The front foot of our therapy cabinet needs a cover over its two castors and the nose of its base plate. Staff will rest a foot on it: 400 N.

Measure x forward from the cabinet's middle, z from the floor, y from the centre plane.

- Side panels end on a line through x 246, z 108 that leans 15° forward; leave a joint of 1 mm.
- The front panel behind it has its face at x = 289 and its lower edge at z = 261; overlap that edge.
- The base plate is 10 mm thick, from z = 137.5 to 147.5. Its edge offers an M4 thread on each side at x = 348, y = 251, z = 142.5.
- Two upright ribs, glued into the cover at y = 80 either side and screwed to the plate, will back it up to z = 243 and take the foot's load.
- Castor wheels 100 mm high swivel about x 310, y 238 and must pass underneath.

Keep within x = 460 and y = 300 each way. We build 300 a year.

The cover is a bulging shell, curved both ways, so it is formed from ABS sheet on a one-sided tool; 300 a year suit that. The wall is 3.2 mm.

From the bottom it has an upright band, a sloping flank and a crown, with a soft crease between each. The creases stiffen the skin, and the ribs behind it take the load up to z = 243. Weight between or outside the ribs still bends the skin, which needs a test.

The crown can't carry the 400 N alone: it runs on 67 mm behind the ribs' tops to a free edge. Taken as a flat strip 100 mm wide, loaded 33 mm out, it sees 400 × 33 / (100 × 3.2² / 6) = 77 MPa, and ABS yields at about 40; the curve helps, but can't be trusted to halve that. So the ribs' designer is asked to run the ribs on under the crown, back to x = 300, as arms above z = 200 that clear the ballast on the plate. With the whole load on one arm, at the crown's free edge, its root, 15 mm thick and 31 mm high, sees 400 × 58 / (15 × 31² / 6) = 10 MPa. The ribs stand square to the skin, so the arms close in to y = 71 at their ends. Arms alone won't do: a foot fits the 130 mm between them, where the crown, as a flat strip 67 mm wide held at both ends, still sees 400 × 130 / 8 / (67 × 3.2² / 6) = 57 MPa. So the same designer is asked for an ABS board, at least 15 mm thick and shaped to the crown, across the arms from x = 300 to 350 and out to y = 150 either side, glued to them and to the skin. With the whole load on one end, up to 72 mm outside an arm, it sees 400 × 72 / (50 × 15² / 6) = 15 MPa. Board and ribs are glued together first, and slide into the cover from behind; the skin is bare there, so the cover keeps its shape. It mustn't go into use without the arms and the board.

The lower edge is trimmed at z = 108, 8 mm above the castor wheels. The rear edge follows the side panels' 15° line, 1 mm ahead of it. At the centre it rises to about z = 277, some 16 mm over the front panel's lower edge.

The outside reaches x = 435 and y = 280. Two countersunk 4.5 mm holes meet the threads in the plate's edge, so the screw heads don't catch shoes or mops.

The part in CadQuery (millimetres):

```python
"""Toe."""

import math
import cadquery as cq

CLEARANCE = {2.5: 2.9, 3: 3.4, 4: 4.5, 5: 5.5, 6: 6.6, 8: 9, 10: 11, 12: 13.5}
FLAT_HEAD = {3: (6.72, 2), 4: (8.96, 2.5), 5: (11.2, 3)}
POINT = 0.3  # length of a 118 degree drill point, in diameters

TOE_FOOT = (247, 108)
TOE_LEAN = 15

TOE_WALL, TOE_CENTRE, SHELL_SINK = 3.2, 225, FLAT_HEAD[4][0] + 0.4
TOE_ROWS = [(95, 208, 278), (109, 207, 277.2), (123, 206, 276.4), (136, 205, 275.6), (147, 203.2, 274.7), (160, 199, 272.5), (174, 194, 269.7), (188, 189, 266.9),
            (200, 185, 264.5), (211, 179, 261), (220, 169, 255), (234, 150, 242.5), (248, 129, 228), (264, 99, 200), (274, 67, 169), (278, 40, 140)]
TOE_FULL = 2.9


def toe_outlines():
    sections = []
    for z, reach, half in TOE_ROWS:
        turns = [math.radians(a) for a in range(-100, 101, 10)]
        radii = [(abs(math.cos(t)) ** TOE_FULL + abs(math.sin(t)) ** TOE_FULL) ** (-1 / TOE_FULL) for t in turns]
        points = [cq.Vector(TOE_CENTRE + reach * r * math.cos(t), half * r * math.sin(t), z) for t, r in zip(turns, radii)]
        sections.append(cq.Wire.assembleEdges([cq.Edge.makeSpline(points, parameters=turns)]))
    return sections


def toe_skin():
    """The inside of the toe, lofted through level outlines."""
    return cq.Workplane(obj=cq.Solid.makeLoft(toe_outlines())).faces("%BSPLINE").val()


TOE_SCREW_X, DECK_Z, DECK_THICK = 348, 137.5, 10  # the toe is screwed to the edge of the base plate

skin = toe_skin()
outward = 1 if skin.normalAt().x > 0 else -1

# the room above the foot and in front of the leaning back edge
top = 300
room = (
    cq.Workplane("XZ")
    .polyline([
        TOE_FOOT,
        (500, TOE_FOOT[1]),
        (500, top),
        (TOE_FOOT[0] + (top - TOE_FOOT[1]) * math.tan(math.radians(TOE_LEAN)), top),
    ])
    .close()
    .extrude(400, both=True)
)
toe = cq.Workplane(obj=skin.thicken(outward * TOE_WALL)).intersect(room)

# a countersunk screw hole, drilled along +z from the outside of the wall
d, depth = CLEARANCE[4], TOE_WALL + 2
drill = (
    cq.Workplane("XZ")
    .polyline([
        (0, -0.5),
        (SHELL_SINK / 2, -0.5),
        (SHELL_SINK / 2, 0),
        (d / 2, (SHELL_SINK - d) / 2),
        (d / 2, depth),
        (0, depth + POINT * d),
    ])
    .close()
    .revolve(360, (0, 0, 0), (0, 1, 0))
    .val()
)

# each screw stands square to the skin, where a level line from the middle meets it
screw_z = DECK_Z + DECK_THICK / 2
drills = []
for side in (-1, 1):
    ray = cq.Edge.makeLine(cq.Vector(TOE_SCREW_X, 0, screw_z), cq.Vector(TOE_SCREW_X, side * 400, screw_z))
    spot = min((v.Center() for v in ray.intersect(toe.val()).Vertices()), key=lambda p: abs(p.y))
    normal = skin.normalAt(spot) * outward
    drills.append(drill.moved(cq.Plane(origin=spot + normal * TOE_WALL, normal=normal * -1).location))

for tool in drills:
    toe = toe.cut(cq.Workplane(obj=tool))

result = toe
```
